We need the upper deck of a small racing quadcopter, 5,000 a year, light and cheap. It ties four posts together and carries the video gear.

Measure from the frame centre, nose +x. The posts have M2.5 threads and stand on the diagonals, 19 mm out. At the front, a camera board 12 mm wide and 1.2 mm thick has its rear face at x = 16.3 and its upper edge 1 mm above the post tops. The deck must hold that edge when the lens is hit. The camera's plug, 5 mm wide and 2.8 mm deep, sits right behind the board and its wires come up past the deck.

A transmitter, 24 x 12 mm, is stuck on top on a foam strip 20 x 7 mm centred at x = 1. At the rear, a 1.8 mm wide cable tie closes round the deck on the centre line. Its strap rises at x = -24 and serves as antenna mast. A 4 x 2.8 mm plug on the transmitter's lead must pass down through the deck near the rear.

The deck has to reach four posts, a camera and a mast, and needs little metal between them. I rout it from 1 mm 7075-T6 sheet, which is cheaper than carbon laminate and needs no mould. The 1 mm thickness brings its top level with the camera board's edge.

The flanks are hollowed to 11.3 mm from the centre line, and two windows leave 3.4 mm rails beside a 7 mm spine, just wide enough for the foam strip.

The front is a fork with a 10.4 mm opening. Notches 1.6 mm wide in its prongs take 0.8 mm of the camera board at each side, so a blow on the lens goes into the deck. The opening starts at x = 13, which lets plug and wires through behind the board.

The rear is a closed bow with a 2.6 mm rim that ends at x = -22.5, ahead of the rising strap. The tie closes round the rim, and the bow's eye passes the plug.

The model, in CadQuery:

```python
"""Top plate."""

import math
import cadquery as cq

PLATE_T = 1
CORNER_R = 1
POST_R = 19
SCREW_HOLE = 2.7
LOBE_W, TOP_WAIST, TOP_FLANK_R = 5.6, 11.3, 30
BOW_X, BOW_R, BOW_ANGLE, BOW_W, BOW_BAR_X = 22.5, 5, 49, 2.6, 12.3
SPINE_W, WINDOW_L, RAIL_W = 7, 18.6, 3.4
FORK_X, FORK_W, FORK_TIP, FORK_R, FORK_CENTRE = 13, 10.4, 20.4, 11, 11.5
CAM_X = 16.3
CAM_W = 12
CAM_T = 1.2
SLOT_PLAY = 0.4  # the camera board's edges stand with this play in the fork's notches, which take a knock on the lens


def camera_slot():
    """Its round ends clear the corners of the camera's board."""
    return (
        cq.Workplane("XY")
        .moveTo(CAM_X + CAM_T / 2, 0)
        .slot2D(CAM_W + CAM_T, CAM_T + SLOT_PLAY, 90)
        .extrude(PLATE_T)
    )


def bow_outline(radius):
    """The pointed rear of the top plate, with this radius at its tip."""
    half = math.radians(BOW_ANGLE)
    apex = BOW_R - BOW_X - radius / math.sin(half)
    base = (-BOW_BAR_X - apex) * math.tan(half)
    return (
        cq.Workplane("XY")
        .polyline([(apex, 0), (-BOW_BAR_X, -base), (-BOW_BAR_X, base)])
        .close()
        .extrude(PLATE_T)
        .edges("|Z and <X")
        .fillet(radius)
    )


TOP_FLANKS = [(0, side * (TOP_WAIST + TOP_FLANK_R)) for side in (1, -1)]


def top_outline():
    post = POST_R / math.sqrt(2)
    body = (
        cq.Workplane("XY")
        .rect(2 * post, 2 * post)
        .extrude(PLATE_T)
        .pushPoints(TOP_FLANKS)
        .circle(TOP_FLANK_R)
        .cutBlind(PLATE_T)
        .union(bow_outline(BOW_R))
        .union(cq.Workplane("XY").moveTo(FORK_CENTRE, 0).circle(FORK_R).extrude(PLATE_T))
    )
    for turn in (45, -45):
        body = body.union(
            cq.Workplane("XY").slot2D(2 * POST_R + LOBE_W, LOBE_W, turn).extrude(PLATE_T)
        )
    # Out and back in rounds the inside corners
    body = (
        body.faces(">Z")
        .wires()
        .toPending()
        .offset2D(2 * CORNER_R)
        .offset2D(-2 * CORNER_R)
        .extrude(-PLATE_T, combine=False)
    )
    # The fork reaches over the camera's top corners and lets its plug through
    fork = (
        cq.Workplane("XY")
        .box(FORK_TIP, FORK_W, PLATE_T, centered=(False, True, False))
        .edges("|Z")
        .fillet(1.5 * CORNER_R)
        .translate((FORK_X, 0, 0))
    )
    return body.cut(fork).edges("|Z").edges(">X").fillet(CORNER_R)


windows = (
    cq.Workplane("XY")
    .rect(WINDOW_L, 2 * TOP_WAIST)
    .extrude(PLATE_T)
    .cut(cq.Workplane("XY").rect(WINDOW_L, SPINE_W).extrude(PLATE_T))
)
for flank in TOP_FLANKS:
    windows = windows.cut(
        cq.Workplane("XY").moveTo(*flank).circle(TOP_FLANK_R + RAIL_W).extrude(PLATE_T)
    )
windows = windows.edges("|Z").fillet(1.5 * CORNER_R)

eye = bow_outline(BOW_R - BOW_W).edges("|Z").edges(">X").fillet(CORNER_R)

screw_holes = (
    cq.Workplane("XY")
    .polarArray(POST_R, 45, 360, 4)
    .circle(SCREW_HOLE / 2)
    .extrude(PLATE_T)
)

result = top_outline().cut(windows).cut(eye).cut(camera_slot()).cut(screw_holes)
```
